Our stacker has a hand-held control that hangs in a holster on one of its posts. This is the plate between holster and post. The post is a 1.9 mm steel shroud with a flat front about 134 mm wide.

The holster comes as two halves, together 70 mm wide and 60 mm high. Take its rim as zero. The control hangs from the rim, stands up 85 mm above it, is 74 mm wide and keeps 4 mm off your plate. Its body must not rub on the post's paint. Somebody will pull on the cord sooner or later: allow 200 N downward, 40 mm in front of the plate. The plate must come off the post without reaching inside it. We build sixty trucks a year.

The plate is 3 mm DC01, 86 mm wide and 170 mm high. It reaches 85 mm above the holster's rim, so it backs the control over its full height, and 25 mm below the holster, where there is room for screws. The two holster halves are welded to it.

Four M5 screws hold it, at ±35 mm and 150 mm apart in height. They go into clinch nuts in the post's thin sheet, so nobody has to reach behind. Button heads are 2.75 mm high and stay under the control's 4 mm gap.

A 200 N pull at 40 mm gives 8 N m. Over 150 mm that is 53 N, shared by the two upper screws, which thin sheet carries without trouble.

It is laser-cut flat, with 5 mm corners, and tumbled to take off the sharp edges.

The model, in CadQuery:

```python
"""Pendant plate. Its back lies on the post's front at x = 0. Heights run from the floor, with the holster's rim at z = 1730,
and y runs from the truck's middle, with the plate's own middle at y = -265."""

import cadquery as cq

SKIN_T = 3.04
CLEAR = {3: 3.4, 4: 4.5, 5: 5.5, 6: 6.6, 8: 9, 10: 11, 12: 13.5}
PENDANT_Y = -265
PENDANT_W = 86
PENDANT_Z = (1645, 1815)
PENDANT_HOLES = [(PENDANT_Y + y, z) for y in (-35, 35) for z in (1655, 1805)]

plate = (
    cq.Workplane("YZ")
    .center(PENDANT_Y, sum(PENDANT_Z) / 2)
    .rect(PENDANT_W, PENDANT_Z[1] - PENDANT_Z[0])
    .extrude(SKIN_T)
    .edges("|X")
    .fillet(5)
)
holes = cq.Workplane("YZ").pushPoints(PENDANT_HOLES).circle(CLEAR[5] / 2).extrude(SKIN_T)

result = plate.cut(holes)
```
